The tail pipe on our carrier's diesel hangs from a clamp and needs a second hold, on the engine itself, so that the two shake together.

The pipe is stainless 304, 32 mm outside, and runs upright 118 mm in front of a flat face on the crankcase. That face has two M8 threads, 60 mm apart, level with each other and centred on the pipe. Call their height zero. The pipe is clamped in the silencer's socket at 296 mm and hangs free down to -148 mm.

It runs at 300 °C while the crankcase stays near 90 °C, so the pipe grows downward past the engine. Don't let that growth load the socket more than it must. Spray and mud reach this spot. We need 40 a year.

The hold must be stiff sideways and soft up and down. A level sheet arm does both, so I fold one angle from 3 mm stainless 304, which welds to the pipe and needs no paint.

The foot is 84 mm wide and 35 mm high, with two 9 mm holes for the M8 screws. The arm leaves its top edge at 22 mm and tapers to 51 mm across the centre of the pipe, which passes through a 32.2 mm hole and is welded in.

From clamp to arm, 274 mm of pipe grows by 274 × 17·10⁻⁶ × 280 = 1.3 mm, and the engine by about 0.2 mm. The arm's free 100 mm must bend by the difference, 1.1 mm. That strains it to 3Etδ/L² = 200 MPa. Cold 304 yields at about 210 MPa, but at the pipe's 300 °C at only about 110 MPa, so the arm's hot end yields on the first run and takes a set. After that it should spring back and forth without yielding, as 200 MPa is less than the two yields together, 320 MPa. It has to be cycled hot and cold before release. A thicker arm would be strained more and push harder on the socket.

The model, in CadQuery:

```python
"""Tail pipe stay. Ties the tail pipe to the engine, and gives as the hot pipe grows; y is from the pipe.
x and z are the whole machine's: the crankcase's face is at x = -1198, the pipe at x = -1080, and the M8 threads (height zero in the brief) at z = 548."""

import cadquery as cq

BOTH = (-1, 1)  # near side, far side
CLEAR = {3: 3.4, 4: 4.5, 5: 5.5, 6: 6.6, 8: 9, 10: 11, 12: 13.5, 16: 17.5, 20: 22}
COLLAR_SLIP = 0.2
SILL_X = (-1478, -1134)
ENGINE = (sum(SILL_X) / 2, -20, 600)
OUTLET_AT = (-1099, -300, 844)
TAIL_PIPE = (32, 1.5)
TAIL_X = -1080
TAIL_STAY_X, TAIL_STAY_Z, TAIL_STAY_T, TAIL_STAY_HALF, TAIL_BOLTS = ENGINE[0] + 108, (535, 570), 3, 42, [(OUTLET_AT[1] + s * 30, 548) for s in BOTH]  # on the crankcase


(low, top), half, nose = TAIL_STAY_Z, TAIL_STAY_HALF, TAIL_PIPE[0] / 2 + 6

# The folded sheet, bent at one thickness inside
sheet = (
    cq.Workplane("XZ", origin=(0, half, 0))
    .polyline([
        (TAIL_STAY_X, low),
        (TAIL_STAY_X, top),
        (TAIL_X + nose, top),
        (TAIL_X + nose, top - TAIL_STAY_T),
        (TAIL_STAY_X + TAIL_STAY_T, top - TAIL_STAY_T),
        (TAIL_STAY_X + TAIL_STAY_T, low),
    ])
    .close()
    .extrude(2 * half)
    .edges(cq.selectors.NearestToPointSelector((TAIL_STAY_X + TAIL_STAY_T, 0, top - TAIL_STAY_T)))
    .fillet(TAIL_STAY_T)
    .edges("<X and >Z")
    .fillet(2 * TAIL_STAY_T)
)

# Its outline from above, narrowing to the pipe
plan = (
    cq.Workplane("XY", origin=(0, 0, low))
    .polyline([
        (TAIL_STAY_X - 1, half),
        (TAIL_STAY_X + 20, half),
        (TAIL_X + nose - 1, nose),
        (TAIL_X + nose - 1, -nose),
        (TAIL_STAY_X + 20, -half),
        (TAIL_STAY_X - 1, -half),
    ])
    .close()
    .extrude(top - low)
    .edges("|Z")
    .filter(lambda e: abs(e.Center().x - (TAIL_STAY_X + 20)) < 0.1)
    .fillet(20)
    .edges("|Z and >X")
    .fillet(16)
)

pipe_hole = (
    cq.Workplane("XY", origin=(TAIL_X, 0, top))
    .circle((TAIL_PIPE[0] + COLLAR_SLIP) / 2)
    .extrude(-TAIL_STAY_T)
)
bolt_holes = (
    cq.Workplane("YZ", origin=(TAIL_STAY_X, 0, 0))
    .pushPoints([(y - OUTLET_AT[1], z) for y, z in TAIL_BOLTS])
    .circle(CLEAR[8] / 2)
    .extrude(TAIL_STAY_T)
)

result = sheet.intersect(plan).cut(pipe_hole).cut(bolt_holes)
```
